Here's the pilot's head for a toy figure, 20,000 a year. Children turn it by hand; it holds its pose by friction and mustn't pull off easily.

Datum: neck axis, at the level of its seat on the torso. Below is a hole 3.3 mm across and 3.7 deep, with a short lead-in and open space behind it. Above the seat the torso leaves a round recess, 6.4 across at the bottom and widening to 8.2 at 7.8 up. The ABS hair is a separate piece that we cement on. It has a plug 9.8 across whose end is 9.8 above datum. Its edge lies at 20.4 in front, back to 2.4 before the axis, then slopes down to 12.4 at 6.5 behind it. The seat's back is a plane 3.57 behind the axis at datum level, leaning back 19°.

The hair's plug needs a socket, so the head is a cup: 13 mm across outside, 10 inside, with 1.5 mm walls. That also avoids a thick lump that would sink. ABS cements well to the ABS hair.

The neck widens from 6.2 to 8 mm and clears the torso's recess by 0.1 all round. Below it stands a split pin, 3.36 mm in the 3.3 hole for friction, with barbs that catch behind. A pin this short would have stiff prongs, so its 1.2 mm slot runs on 3 mm up into the neck.

The lower edge of the head has a 1 mm radius. With a sharp edge it would stand 0.2 mm into the seat's back; rounded, it just clears by 0.04.

It is injection moulded in split halves, with a slide from above for the cup. The rim follows the hair's edge.

The model, in CadQuery:

```python
"""Head. A cup that the hair closes; z = 0 is the neck's seat."""

import cadquery as cq

THIN = 5  # the cup's bore is parallel so far up from its floor, and opens out above
WALL = 1.5
LEAD = 0.3  # lead-in chamfers
JOINT_GAP = 0.1
SNAP_D, SNAP_BARB, SNAP_HEAD, SNAP_SLOT = 3.3, 0.25, 1.2, 1.2  # split pins
SNAP_MARGIN = 0.2  # a barb clears the end of its hole by so much
EASED = 0.06  # the pin is so much larger than its hole: it grips, and a child can still turn the head
NECK_GRIP = 3.7
HEAD_D, CHIN, HEAD_TOP = 13, 7.8, 24  # heights over the neck's seat
NECK_D = (6.2, 8)
NECK_SLIT = 3  # the pin's slot goes on into the neck, so that its short prongs spring
HAIRLINE = ((-HEAD_D, 20.4), (-2.4, 20.4), (HEAD_D / 2, 12.4), (HEAD_D, 12.4))
HAIR_PLUG_D = 10


def barbs(hole_d, barb, profile):
    """The head of a split pin, before it is slit along x; profile says how far it stands beyond the hole, at each height.
    Each half is a body of revolution that fits the hole, set out by the barb's height, so the closed head passes at any angle."""
    shift = barb + JOINT_GAP / 2
    points = [(hole_d / 2 + out - shift, z) for out, z in profile]
    half = (
        cq.Workplane("YZ")
        .polyline([(0, profile[0][1]), *points, (0, profile[-1][1])])
        .close()
        .revolve(360, (0, 0), (0, 1))
    )
    return half.translate((0, -shift, 0)).union(half.translate((0, shift, 0)))


def snap_pin(grip, tight):
    """A split pin, before it is slit along y. It stands on z = 0, springs against its hole and catches behind it."""
    catch, top = grip + SNAP_MARGIN, grip + SNAP_HEAD
    tip = barbs(SNAP_D, SNAP_BARB, [(SNAP_BARB, catch), (SNAP_BARB, catch + LEAD), (-JOINT_GAP, top)])
    return (
        cq.Workplane("XY")
        .circle((SNAP_D + tight) / 2)
        .extrude(catch)
        .union(tip.rotate((0, 0, 0), (0, 0, 1), 90))
    )


def above_hairline():
    return (
        cq.Workplane("XZ")
        .polyline([*HAIRLINE, (HEAD_D, HEAD_TOP), (-HEAD_D, HEAD_TOP)])
        .close()
        .extrude(HEAD_D, both=True)
    )


def head_hollow():
    # The cup inside the head, into which the hair's plug is cemented
    r, floor = HAIR_PLUG_D / 2, CHIN + WALL
    return (
        cq.Workplane("XZ")
        .polyline([
            (0, WALL),
            (NECK_D[0] / 2 - WALL, WALL),
            (NECK_D[1] / 2 - WALL, floor),
            (r, floor),
            (r, floor + THIN),
            (r + JOINT_GAP, HEAD_TOP),
            (0, HEAD_TOP),
        ])
        .close()
        .revolve(360, (0, 0), (0, 1))
    )


def pin_slot():
    # Open at the pin's tip, round at its end in the neck
    length = NECK_GRIP + SNAP_HEAD
    return (
        cq.Workplane("XZ")
        .center(0, -length)
        .slot2D(2 * (length + NECK_SLIT), SNAP_SLOT, 90)
        .extrude(HEAD_D, both=True)
    )


head = (
    cq.Workplane("XZ")
    .moveTo(0, 0)
    .lineTo(NECK_D[0] / 2, 0)
    .lineTo(NECK_D[1] / 2, CHIN)
    .lineTo(HEAD_D / 2 - 1, CHIN)
    .tangentArcPoint((1, 1))
    .lineTo(HEAD_D / 2, HEAD_TOP - 1)
    .lineTo(0, HEAD_TOP - 1)
    .close()
    .revolve(360, (0, 0), (0, 1))
    .union(snap_pin(NECK_GRIP, EASED).rotate((0, 0, 0), (1, 0, 0), 180))
    .cut(pin_slot())
    .cut(head_hollow())
    .cut(above_hairline())
)

result = head
```
